A lever keeps a charging connector in the car's inlet until a thumb presses it. It turns on a 3 mm steel pin between cheeks 14.6 apart. Millimetres from the pin: x forward, z up.

- Inlet's catch: held on a face at x=45.3, from z=−2 to 0.5, against a 200 N pull. Pushing the connector in must lift the lever over it.
- Flange opening, x=38 to 42: 11.2 wide, z=−2.5 to 9.3.
- Handle: a sill at z=−2.5, ahead of x=20, stops the lever at rest; a floor at z=−8, under the button, stops it when pressed.
- Spring: 6.4 inside, pushes up at x=−48, z=6.
- Cover opening for the thumb: 15 wide, x=−69.8 to −27.2.
- Switch: plunger tip at x=−18, z=1.5; release must push it down, by at most 2.
- Rain, −30 to +50 °C.
- 20,000 a year.

The pull of 200 N sizes the neck behind the hook. It is 10 mm wide, to pass the flange's opening, and 4 mm thick. Tension is 200/40 = 5 MPa. The pull acts 3.25 mm below the neck's middle, which adds 650/26.7 = 24 MPa of bending. Glass-filled nylon bears that even when damp, and doesn't rust.

A swing of 5° lifts the hook by 45.3 × sin 5° = 3.9 mm, enough to clear its 2.5 mm tooth, and moves the switch by 1.6 mm. The tooth is square behind, to hold, and has a 45° ramp in front, to ride over the catch. A foot under the button's rear end meets the floor at 5°; another, near the hook, rests on the sill.

The pull also passes 0.75 mm below the pin and tries to lift the hook with 150 N·mm. The spring must answer with 150/48 = 3.1 N, less what friction holds. A tapered peg centres it.

The lever is moulded on its side, parted at the middle.

CAD program (CadQuery, mm):

```python
"""Latch."""

from math import cos, radians, sin, tan
import cadquery as cq

CHANNEL_Z = 16
SILL_Z = 21.5
PIVOT_X = -42
PIVOT_Z = 24
PIVOT_D = 3
SWING = 5
LATCH_W, HOOK_W, BUTTON_FRONT, BUTTON_BACK = 14, 10, -28, -69  # button measured from the pivot
SPRING_X = -90
SPRING_D = 8
SPRING_L = 14
SWITCH_H = 6
PLUNGER_H = 2.4
CODING_T = 1
CODING_Z = CHANNEL_Z + 0.1  # on a bed of sealant

Y = cq.Vector(0, 1, 0)
HALF_W = LATCH_W / 2
INSET = HALF_W * tan(radians(0.5))  # draft, from the middle to each side


def drafted_polygon(points):
    """Half the latch's width of a clockwise XZ outline, drafted on every side."""
    inner = [cq.Vector(x, 0, z) for x, z in points]
    normals = [Y.cross(b - a).normalized() for a, b in zip(inner, inner[1:] + inner[:1])]
    outer = [p + Y * HALF_W + (m + n) * (INSET / (1 + m.dot(n)))
             for p, m, n in zip(inner, normals[-1:] + normals[:-1], normals)]
    outlines = [inner, outer]
    for i in range(len(inner)):
        outlines.append([inner[i - 1], inner[i], outer[i], outer[i - 1]])
    faces = [cq.Face.makeFromWires(cq.Wire.makePolygon(o, close=True)) for o in outlines]
    return cq.Workplane(obj=cq.Solid.makeSolid(cq.Shell.makeShell(faces)))


def drafted_disc(*points):
    """The same for the full circle through three XZ points."""
    arc = cq.Edge.makeThreePointArc(*[cq.Vector(x, 0, z) for x, z in points])
    r = arc.radius()
    return cq.Workplane(obj=cq.Solid.makeCone(r, r - INSET, HALF_W, arc.arcCenter(), Y))


heel = BUTTON_BACK + 1
foot = (CHANNEL_Z - PIVOT_Z - heel * sin(radians(SWING))) / cos(radians(SWING))  # meets the channel's floor when pressed
rest, seat, anvil = SILL_Z - PIVOT_Z, CHANNEL_Z + SPRING_L - PIVOT_Z, CODING_Z + CODING_T + SWITCH_H + PLUNGER_H - PIVOT_Z

# the button's back and front run on above its crown, which is cut next
body = drafted_polygon([
    (heel - 1.3, foot + 1.3 * (8.6 - foot)), (BUTTON_FRONT - 3, 12.3),
    (BUTTON_FRONT, 6), (-6, 6), (0, 4.5),
    (50, 4.5), (50, 1.8), (46.2, -2), (45.3, -2), (45.3, 0.5),  # hook: a ramp in front, square behind a catch up to 3 thick
    (33, 0.5), (32.5, rest), (30.5, rest), (30, -1.4), (0, -1.4),
    (0, 0), (-11, 0), (-13, anvil), (-23, anvil), (-25, 0.3), (-29.5, 0.3), (-33, seat),
    (-56, seat), (heel + 3, 5), (heel + 2.5, foot), (heel, foot),
])
button = drafted_disc((BUTTON_BACK, 8.6), (-48, 10.9), (BUTTON_FRONT - 2, 10.2))
hub = drafted_disc((3, -1.4), (0, -3.3), (-3.3, 0))
above = (
    cq.Workplane("XY", origin=(BUTTON_BACK - 1, 0, 8))
    .box(BUTTON_FRONT - BUTTON_BACK, HALF_W, 5, centered=False)
    .cut(button)
)
beside_hook = (
    cq.Workplane("XY")
    .polyline([(8, LATCH_W / 2), (20, HOOK_W / 2), (55, HOOK_W / 2), (55, LATCH_W / 2)])
    .close()
    .extrude(12, both=True)
)
pivot = cq.Workplane("XZ").circle(PIVOT_D / 2 + 0.1).extrude(LATCH_W, both=True)

# post for the spring, narrowing downward
post_r = (SPRING_D - 2.4) / 2
post = cq.Workplane(obj=cq.Solid.makeCone(
    post_r, post_r - 2 * tan(radians(10)), 2,
    cq.Vector(SPRING_X - PIVOT_X, 0, seat + 0.5), cq.Vector(0, 0, -1),
))

result = (
    body.cut(above)
    .union(hub)
    .cut(beside_hook)
    .mirror("XZ", union=True)
    .cut(pivot)
    .union(post)
)
```
